We need the cab for a toy wheel loader, 200,000 a year, for indoor play. It should look glazed, but nobody needs to see in.

Datum: x rearward from the front axle, y from the middle, z up; the deck's top is z = 69.5 mm.
- Two hollow posts stand on the deck at x = 36 and 64, y = 0. Each ends in a socket 5.2 mm wide, its floor at z = 109.5. A 2.3 mm thread-forming screw stands 5.8 mm out of it.
- The deck has slots of 8.3 x 1.7 mm at x = 28 and 56, y = ±25.9, long side along x.
- Two 3 mm LEDs shine forward at y = ±15, z = 115.4, behind one clear strip of 51 x 3.5 x 1.2 mm, set flush.
- Room: the arm needs everything ahead of x = 7.5. The bonnet starts at x = 75.5 and reaches up to z = 90.
- A child may pull the cab upward with 90 N.

The cab is a hollow shell that is open below, so one core forms its inside. I mould it in black ABS: blind windows then need no glazing, only recesses, at most 0.8 mm deep, that open toward the slides. Side walls and the roof's top are 1.8 mm; the side panes come down to about 1.0 mm at their foot, which I accept. The roof's rim stands out past the walls, where the core can't follow, and is thicker: about 3.3 mm at the sides and 4.5 mm in the brow's corners. Sink marks may show there.

Two bosses hang from the roof into the posts' sockets and take the screws. Each carries 45 N of the 90, about 3 MPa in the boss. Four tabs of 8 x 1.4 mm enter the deck's slots and keep the walls from spreading or shifting.

The roof reaches forward over the windscreen as a brow. A seat 1.2 mm deep takes the clear strip, and two ribs 1.5 mm thick back it between the lamps. The LEDs sit in 3.15 mm holes behind. The roof's rear edge reaches over the bonnet, well above it.

CAD program (FreeCAD, mm):

```python
"""Cab."""

import math

import FreeCAD as App
import Part
from FreeCAD import Vector

SIDES = (-1, 1)
WALL = 1.8
DRAFT = 0.6
BEVEL = 40
PILOT = 1.8
BOSS = 4.8
DECK = 69.5
BONNET_X = 75.5
CAB_W, ROOF_W, ROOF_TOP = 27, 28, 119.3  # half widths
LAMP_Z, LAMP_Y, LAMP_SEAT, LENS = 115.4, 15, 19.4, (51, 3.5, 1.2)
CAB_PROFILE = [(7.9, DECK), (8.3, 81.2), (11.1, 84.4), (17.3, 111), (BONNET_X, 111), (BONNET_X, DECK)]
CAB_ROOM = [(9.4, 60), (10.1, 80.5), (12.8, 83.6), (LAMP_SEAT - 0.1, 111), (LAMP_SEAT, ROOF_TOP - WALL), (73.2, ROOF_TOP - WALL), (73.9, 60)]
BROW_X = 13.7
ROOF_PROFILE = [(16.9, 110), (BROW_X, 113.3), (BROW_X, ROOF_TOP), (78.8, ROOF_TOP), (78.8, 113.3), (BONNET_X, 107.8), (BONNET_X, 106.2), (63, 106.2), (60, 110.6), (20, 110.6)]
WINDOWS = [[(19.2, 109.5), (28.5, 109.5), (28.5, 80.8), (16.2, 80.8), (12.8, 85)], [(32, 109.5), (59, 109.5), (59, 80.8), (32, 80.8)]]
CAB_POSTS, CAB_TABS, CAB_TAB = [(36, 0, 109.5), (64, 0, 109.5)], [(28, 25.9), (56, 25.9)], (8, 1.4)  # screws and locating tabs
PLANES = {
    "XY": App.Rotation(),
    "XZ": App.Rotation(Vector(1, 0, 0), 90),  # normal to -y
    "YZ": App.Rotation(Vector(1, 1, 1), 120),  # normal to +x
}


def rect(u0, u1, v0, v1):
    return [(u0, v0), (u1, v0), (u1, v1), (u0, v1)]


def about(centre, w, h):
    return rect(centre[0] - w / 2, centre[0] + w / 2, centre[1] - h / 2, centre[1] + h / 2)


def closed_wire(plane, outline, r=0, grow=0, z=0):
    """Wire through an outline at height z over a plane. Only convex outlines can grow or have round corners."""
    points = [Vector(u, v, z) for u, v in outline]
    corners = []
    for i, p in enumerate(points):
        a = (points[i - 1] - p).normalize()
        b = (points[(i + 1) % len(points)] - p).normalize()
        sine = a.cross(b).Length
        inward = (a + b) * (1 / sine)
        p = p - inward * grow
        corner = [p]
        if r:
            reach = r * (1 + a.dot(b)) / sine
            middle = p + inward * r - (a + b).normalize() * r
            corner = [p + a * reach, middle, p + b * reach]
        corners.append([plane.multVec(q) for q in corner])
    edges = []
    for i, corner in enumerate(corners):
        if r:
            edges.append(Part.Arc(*corner).toShape())
        edges.append(Part.LineSegment(corner[-1], corners[(i + 1) % len(corners)][0]).toShape())
    return Part.Wire(edges)


def pad(plane, origin, outline, depth, taper=0, r=0, grow=0):
    """Extrudes an outline along the normal of its plane. A taper narrows it toward the far end."""
    plane = App.Placement(Vector(*origin), PLANES[plane])
    wire = closed_wire(plane, outline, r, grow)
    if taper:
        inset = abs(depth) * math.tan(math.radians(taper))
        far = closed_wire(plane, outline, r - inset if r else 0, grow - inset, depth)
        return Part.makeLoft([wire, far], True, True)
    return Part.Face(wire).extrude(plane.Rotation.multVec(Vector(0, 0, depth)))


def twin(body):
    return [body, body.mirror(Vector(0, 0, 0), Vector(0, 1, 0))]


def block(half_width, profile):
    """What a drafted plan and a side profile have in common."""
    plan = pad("XY", (0, 0, DECK), about((40, 0), 80, 2 * half_width), ROOF_TOP - DECK, DRAFT)
    return plan.common(pad("XZ", (0, 50, 0), profile, 100))


walls = block(CAB_W, CAB_PROFILE)
walls = walls.makeChamfer(0.7, [e for e in walls.Edges if abs(e.CenterOfMass.y) > CAB_W - 1 and e.BoundBox.ZLength > 1])
roof = pad("XZ", (0, ROOF_W, 0), ROOF_PROFILE, 2 * ROOF_W)
roof = roof.makeChamfer(0.7, [e for e in roof.Edges if abs(e.CenterOfMass.y) > ROOF_W - 1])
cab = walls.fuse(roof).removeSplitter()

for window in WINDOWS:
    cab = cab.cut(twin(pad("XZ", (0, CAB_W - 0.1, 0), window, 0.8, BEVEL, r=2, grow=0.4)))
hand_rail = pad("XZ", (0, 1 - CAB_W, 0), [(29, 110.5), (31.5, 110.5), (31.5, 92.7), (29, 88.5)], ROOF_W - CAB_W + 0.8, 15)
locker = pad("XZ", (0, 0.3 - CAB_W, 0), rect(8.9, 21, DECK - 3, 79.6), 1.5, 25, r=1.6)
cab = cab.fuse(twin(hand_rail) + twin(locker))
cab = cab.cut(Part.makeBox(100, 100, 10, Vector(-10, -50, DECK - 10)))

sill = pad("XZ", (0, CAB_W, 0), rect(30.5, 74.3, 73.2, 74), 0.35, BEVEL)
vent = pad("XZ", (0, ROOF_W, 0), rect(65, 74.6, 109.3, 117.2), 0.35, BEVEL, r=0.8)
cab = cab.cut(twin(sill)).cut(twin(vent))
for i in range(-2, 3):
    groove = pad("XZ", (0, ROOF_W - 0.35, 0), about((69.8, 113.25 + 1.4 * i), 8.4, 1), 0.4, BEVEL)
    cab = cab.cut(twin(groove))
tabs = [pad("XY", (0, 0, DECK), about((x, s * y), *CAB_TAB), -3, DRAFT) for x, y in CAB_TABS for s in SIDES]
cab = cab.fuse(tabs).removeSplitter()

# windscreen, rear window, rear vent and lamp seats
screen = App.Placement(
    Vector(CAB_PROFILE[2][0] - 0.5, 0, CAB_PROFILE[2][1]),
    App.Rotation(Vector(0, 1, 0), 13.1) * PLANES["YZ"],
)
glass = Part.Face(closed_wire(screen, about((0, 13), 46, 23), r=1.5))
cab = cab.cut(glass.extrude(Vector(1, 0, 0)))
cab = cab.cut(pad("YZ", (BONNET_X - 0.5, 0, 0), rect(-23, 23, 92, 104.5), 5, r=1.5))
cab = cab.cut(pad("YZ", (80, 0, 0), rect(-25.3, 25.3, 109.5, 117.6), BONNET_X - 0.4 - 80, 1, r=1))
cab = cab.cut(pad("YZ", (10, 0, 0), about((0, LAMP_Z), LENS[0] + 0.3, LENS[1] + 0.3), BROW_X + LENS[2] - 10, r=1))
for y in (-LAMP_Y - 1, 0, LAMP_Y + 1):  # the ribs between these pockets back the lens
    pocket = about((y, LAMP_Z), LAMP_Y - 0.5, LENS[1] - 0.1)
    cab = cab.cut(pad("YZ", (BROW_X, 0, 0), pocket, LAMP_SEAT - WALL - BROW_X, 1, r=1))
cab = cab.cut(block(CAB_W - WALL, CAB_ROOM))
lamps = [
    Part.makeCylinder(3.15 / 2, LAMP_SEAT + 1 - 10, Vector(10, s * LAMP_Y, LAMP_Z), Vector(1, 0, 0))
    for s in SIDES
]
cab = cab.cut(lamps)

# each boss hangs from the roof and takes the screw of a post
slope = math.tan(math.radians(DRAFT))
for x, y, z in CAB_POSTS:
    top = ROOF_TOP - WALL + 0.2
    boss_r, pilot_r = (BOSS + 0.2) / 2, (PILOT + 0.08) / 2
    boss = Part.makeCone(boss_r - (top - z) * slope, boss_r, top - z, Vector(x, y, z))
    pilot = Part.makeCone(pilot_r, pilot_r - (top + 0.1 - z) * slope, top + 0.1 - z, Vector(x, y, z))
    cab = cab.fuse(boss).cut(pilot)

result = cab.removeSplitter()
Part.show(result)
```
